Design the rear housing of a servo motor, 20,000 a year. It clamps the stator, carries the power receptacle and holds the rear bearing's holder. Datum: its joint with the stator, rearward positive. Angles run anticlockwise from the right, seen from the rear with the receptacle up.

- Stator: octagon 100 across flats, corner arcs 106.96 mm. Four M5 bolts pass right through at 49.5 mm radius, 22.5° and every 90°; two 4 mm spring pins enter at 67.5° and 247.5°. The end winding stands 9 mm into the housing, 89.7 mm across, and the lead guard 30.5 mm, 69 mm across.
- A 64 mm rotor goes in from the rear after bolting up.
- Bearing holder at 45: spigot 65.98 mm, 5 mm long; four M3 screws at 36.5 mm radius on the axes.
- Cover at 45: four M3 screws at 45.8 mm radius, 45°, and an O-ring round the 79 mm holder.
- Receptacle on top: 35 mm square flange, M3 screws on a 27 mm square, 14 mm deep behind its flange. Seat within 75 mm of the axis.
- An M4 earth screw inside.

Loads: 107 N radial and 120 N rearward at the holder; 2.4 kN a bolt. Coolant splashes it.

The shape has a box on top of an octagonal shell, so it is die-cast in A380, with a slide for the box. Black paint protects the outside.

The rotor decides the rear: the opening is 66 mm, 1 mm clear all round. It is bored in one chucking with the 107 mm lips that centre the stator, so the bearing holder ends up on the stator's axis.

Side walls are 2.5 mm at the joint and thicken a little toward the rear. The rear wall is 6 mm, enough thread for the holder's M3 screws. Ears outside and bosses inside surround the tie bolts, which load the casting in straight compression over its 45 mm length. Their holes are cored by two pins that meet halfway, then drilled to 5.5 mm.

The terminal block is 35.5 mm square to match the receptacle and faced 66 mm from the axis, which leaves depth for the solder cups. A wider plinth blends it into the shell. The earth screw gets its own boss, 3 mm high, on the inside of the rear wall.

The model, in build123d:

```python
"""Rear bracket."""

import math
from functools import cache
from build123d import *

MOUNT_PCD = 115
BODY, BODY_CORNER, WALL, BLOCK_WALL = 100, 8, 2.5, 2.75
CORNER_R, CORNER_BOSS, TIE_ANGLE, PIN_ANGLE = 49.5, 8.5, 22.5, 67.5
EAR_D, EAR_BLEND, FLUTE_D = 11, 3, 19  # FLUTE_D serves only the fluted option, which this part doesn't use
REGISTER_D = 107
REGISTER_H = 3
REGISTER_W = 6
REGISTER_RELIEF = 0.7
REAR_L = 45
REAR_WALL = 6
REAR_EDGE = 0.4
TIE_HOLE = 5.5
PIN_D = 4
PIN_DEPTH = 8.5
PIN_CSK = 4.8
STOCK, LEAD_IN = 0.5, 0.5
DRAFT_OUT = 0.8
DRAFT_IN = 1.5
DRAFT_CORE = 3
TAP_DRILL = {2: 1.6, 2.5: 2.05, 3: 2.5, 4: 3.3, 5: 4.2}
PITCH = {2: 0.4, 2.5: 0.45, 3: 0.5, 4: 0.7, 5: 0.8}
RELIEF_DEPTH = 0.25
BLOCK, BLOCK_TOP, BLOCK_CORNER, BLOCK_FILLET, PLINTH, PLINTH_TOP = 35.5, 66, 3.5, 3, 43, 51
POWER_SHELL = (35, 27, 28.6, 25.4, 20)
EARTH_R, EARTH_ANGLE, EARTH_BOSS_D, EARTH_BOSS_H = 37, 160, 9, 3
OPENING = 66
HOLDER_SCREW_R = 36.5
LUG_R, LUG_D = 45.8, 7.2
BLOCK_Z = REAR_L / 2


def tan(angle):
    return math.tan(math.radians(angle))


def polar(radius, angle):
    return radius * math.cos(math.radians(angle)), radius * math.sin(math.radians(angle))


def circle_of(radius, count, start=0):
    return [polar(radius, start + 360 * k / count) for k in range(count)]


def square_of(side):
    return circle_of(side / math.sqrt(2), 4, 45)


def at_height(points, z):
    return [(x, y, z) for x, y in points]


def facing_front(z):
    return Plane((0, 0, z), x_dir=(1, 0, 0), z_dir=(0, 0, -1))


def facing_up(y, z):
    return Plane((0, y, z), x_dir=(1, 0, 0), z_dir=(0, 1, 0))


def facing_down(y, z):
    return Plane((0, y, z), x_dir=(1, 0, 0), z_dir=(0, -1, 0))


def outline(corners):
    """A face through (x, y) or (x, y, corner radius)."""
    face = Face(Wire.make_polygon([c[:2] for c in corners]))
    for x, y, radius in (c for c in corners if len(c) > 2):
        face = face.fillet_2d(radius, [face.vertices().sort_by_distance((x, y, 0))[0]])
    return face if face.normal_at().Z > 0 else -face


def section(profile):
    """A half section through (diameter, z) or (diameter, z, corner radius), to revolve about z."""
    return Plane.XZ * outline([(d / 2, *rest) for d, *rest in profile])


def drill_depth(size, thread):
    return thread + 3 * PITCH[size]


def blind_hole(d, depth, core=None, core_depth=None):
    """A drilled hole along -z; with a core, d is the thread or reamed size and the drill runs on beyond it."""
    core, core_depth = core or d, core_depth or depth
    steps = [(d, -depth), (core, -depth)] if core != d else []
    return Solid.revolve(section([(0, 0), (d, 0), *steps, (core, -core_depth), (0, -core_depth - core / 2 / tan(59))]), 360, Axis.Z)


def tapped_hole(size, thread):
    return blind_hole(size, thread, TAP_DRILL[size], drill_depth(size, thread))


def cored(d, z0, z1, draft=DRAFT_CORE):
    """A core pin that is d across at z0 and tapers toward z1."""
    return Solid.revolve(section([(0, z0), (d, z0), (d - 2 * abs(z1 - z0) * tan(draft), z1), (0, z1)]), 360, Axis.Z)


def pin_lead_in():
    return cored(PIN_CSK, 0, -1, 30)


@cache
def bracket_outline(grow=0, fluted=False):
    """The outside at the joint face: the stator's octagon with an ear round each tie bolt. The fluted option is not used here."""
    with BuildSketch() as wall:
        RegularPolygon(BODY / 2 + grow, 8, major_radius=False, rotation=TIE_ANGLE)
        with Locations(TIE_POINTS):
            Circle(EAR_D / 2 + grow)
        if fluted:
            with Locations(MOUNT_POINTS):
                Circle(FLUTE_D / 2 - grow, mode=Mode.SUBTRACT)
        corners = [wall.vertices().sort_by_distance((*p, 0))[0] for p in PIN_HOLES]
        fillet([v for v in wall.vertices() if v not in corners], EAR_BLEND)
        fillet([wall.vertices().sort_by_distance(v)[0] for v in corners], BODY_CORNER + grow)
    return wall.face()


@cache
def bracket_room(fluted=False):
    """The inside at the joint face: an even wall with a boss in each corner. The fluted option is not used here."""
    with BuildSketch() as room:
        RegularPolygon(BODY / 2 - WALL, 8, major_radius=False, rotation=TIE_ANGLE)
        with Locations(TIE_POINTS + PIN_HOLES):
            Circle(CORNER_BOSS / 2, mode=Mode.SUBTRACT)
        if fluted:
            with Locations(MOUNT_POINTS):
                Circle(FLUTE_D / 2 + WALL, mode=Mode.SUBTRACT)
        fillet(room.vertices(), 3)
    return room.face()


@cache
def register_lips():
    """The lips on a bracket's ears as cast, from a joint face on z = 0."""
    with BuildPart() as lips:
        with BuildSketch(Plane.XY.offset(STOCK)):
            with PolarLocations(REGISTER_D / 2, 4, TIE_ANGLE):
                Rectangle(REGISTER_W, REGISTER_W)
            add(bracket_outline(), mode=Mode.INTERSECT)
            Circle(REGISTER_D / 2 - STOCK, mode=Mode.SUBTRACT)
        extrude(amount=REGISTER_H - STOCK, dir=(0, 0, 1), taper=DRAFT_CORE)
    return lips.part


REGISTER = [(REGISTER_D + 2 * LEAD_IN, REGISTER_H), (REGISTER_D, REGISTER_H - LEAD_IN), (REGISTER_D, 0)]
REGISTER_GROOVE_D = REGISTER_D + 2 * RELIEF_DEPTH


def register_cut():
    """What is turned off a joint face on z = 0 and out of its lips, with a relief for the edge of the first sheet."""
    relief = [(REGISTER_D, REGISTER_RELIEF), (REGISTER_GROOVE_D, REGISTER_RELIEF), (REGISTER_GROOVE_D, 0)]
    return Solid.revolve(section([(0, REGISTER_H), *REGISTER[:-1], *relief, (0, 0)]), 360, Axis.Z)


@cache
def pocket(side, screws, boss):
    """The wiring pocket under a receptacle, with a screw boss in each corner."""
    with BuildSketch() as room:
        Rectangle(side, side)
        with Locations(square_of(screws)):
            Circle(boss / 2, mode=Mode.SUBTRACT)
        fillet(room.vertices(), 1.5)
    return room.face()


TIE_POINTS = circle_of(CORNER_R, 4, TIE_ANGLE)
PIN_HOLES = circle_of(CORNER_R, 4, PIN_ANGLE)
PIN_POINTS = PIN_HOLES[::2]
MOUNT_POINTS = circle_of(MOUNT_PCD / 2, 4, 45)
HOLDER_POINTS = circle_of(HOLDER_SCREW_R, 4)
COVER_POINTS = circle_of(LUG_R, 4, 45)
EARTH_POINT = polar(EARTH_R, EARTH_ANGLE)
REAR_FLOOR = REAR_L - REAR_WALL
EARTH_Z = REAR_FLOOR - EARTH_BOSS_H
OPENING_BORE = [(OPENING + 2 * LEAD_IN, REAR_L), (OPENING, REAR_L - LEAD_IN), (OPENING, EARTH_Z - 1)]
COVER_THREAD, RECEPTACLE_THREAD, EARTH_THREAD = 7, 8, 4


def block_pocket():
    top = BLOCK_TOP + STOCK
    return extrude(facing_down(top, BLOCK_Z) * pocket(BLOCK - 2 * BLOCK_WALL, POWER_SHELL[1], 7), amount=top - BODY / 2 + 8, taper=2, mode=Mode.PRIVATE)


def bolt_core():
    """Two pins that meet halfway along a tie bolt's hole."""
    return cored(TIE_HOLE - STOCK, -STOCK, BLOCK_Z, DRAFT_IN), cored(TIE_HOLE - STOCK, REAR_L + STOCK, BLOCK_Z, DRAFT_IN)


def rear_room():
    with BuildPart(mode=Mode.PRIVATE) as room:
        extrude(Pos(0, 0, -STOCK) * bracket_room(), amount=REAR_FLOOR + STOCK, taper=DRAFT_IN)
        fillet(room.faces().sort_by(Axis.Z)[-1].edges(), 1)
        with Locations(COVER_POINTS):
            add(cored(LUG_D + 0.6, REAR_FLOOR, REAR_FLOOR - 4.5), mode=Mode.SUBTRACT)
        with Locations(EARTH_POINT):
            add(cored(EARTH_BOSS_D + 0.6, REAR_FLOOR, EARTH_Z, 4.5), mode=Mode.SUBTRACT)
        add(cored(OPENING - STOCK, REAR_FLOOR - EARTH_BOSS_H - 1, REAR_L + STOCK, 2.5))
    return room.part


@cache
def rear_casting():
    with BuildPart() as casting:
        extrude(Pos(0, 0, -STOCK) * bracket_outline(), amount=REAR_L + 2 * STOCK, taper=DRAFT_OUT)
        # The rear edge is cast with a chamfer that outlasts the facing cut
        chamfer(casting.faces().sort_by(Axis.Z)[-1].edges(), STOCK + REAR_EDGE)
        add(register_lips().mirror(Plane.XY))
        # Terminal block, blended into a low plinth
        with BuildPart() as block:
            with BuildSketch(facing_up(PLINTH_TOP - 4, BLOCK_Z)):
                RectangleRounded(PLINTH + 0.4, PLINTH + 0.4, BLOCK_CORNER + BLOCK_FILLET + 1)
            extrude(amount=4, taper=3)
            grow = (BLOCK_TOP - PLINTH_TOP) * tan(1.3)
            with BuildSketch(facing_up(PLINTH_TOP, BLOCK_Z)):
                RectangleRounded(BLOCK + 2 * grow, BLOCK + 2 * grow, BLOCK_CORNER + grow)
            extrude(amount=BLOCK_TOP + STOCK - PLINTH_TOP, taper=1.3)
            fillet(block.faces().filter_by(Plane.XZ).sort_by(Axis.Y)[1].inner_wires()[0].edges(), BLOCK_FILLET)
        add([rear_room(), block_pocket()], mode=Mode.SUBTRACT)
        with Locations(TIE_POINTS):
            add(bolt_core(), mode=Mode.SUBTRACT)
    return casting.part


with BuildPart() as bracket:
    add(rear_casting())
    add(facing_front(0) * register_cut(), mode=Mode.SUBTRACT)
    split(bisect_by=Plane.XY.offset(REAR_L), keep=Keep.BOTTOM)
    split(bisect_by=facing_up(BLOCK_TOP, 0), keep=Keep.BOTTOM)
    revolve(section([(0, REAR_L), *OPENING_BORE, (0, OPENING_BORE[-1][1])]), Axis.Z, mode=Mode.SUBTRACT)
    # Rear face: tie bolts, holder screws, cover screws and the earth screw
    with Locations(at_height(TIE_POINTS, REAR_L)):
        Hole(TIE_HOLE / 2, REAR_L)
    with Locations(at_height(HOLDER_POINTS, REAR_L)):
        Hole(3 / 2, REAR_WALL + 1)
    with Locations(at_height(COVER_POINTS, REAR_L)):
        add(tapped_hole(3, COVER_THREAD), mode=Mode.SUBTRACT)
    with Locations((*EARTH_POINT, REAR_L)):
        Hole(EARTH_THREAD / 2, REAR_L - EARTH_Z + 1)
    with Locations(facing_front(0)):
        with Locations([(x, -y) for x, y in PIN_POINTS]):
            add([blind_hole(PIN_D, PIN_DEPTH), pin_lead_in()], mode=Mode.SUBTRACT)
    # Seat of the size 18 receptacle
    with Locations(facing_up(BLOCK_TOP, BLOCK_Z)):
        with Locations(square_of(POWER_SHELL[1])):
            add(tapped_hole(3, RECEPTACLE_THREAD), mode=Mode.SUBTRACT)

result = bracket.part
```
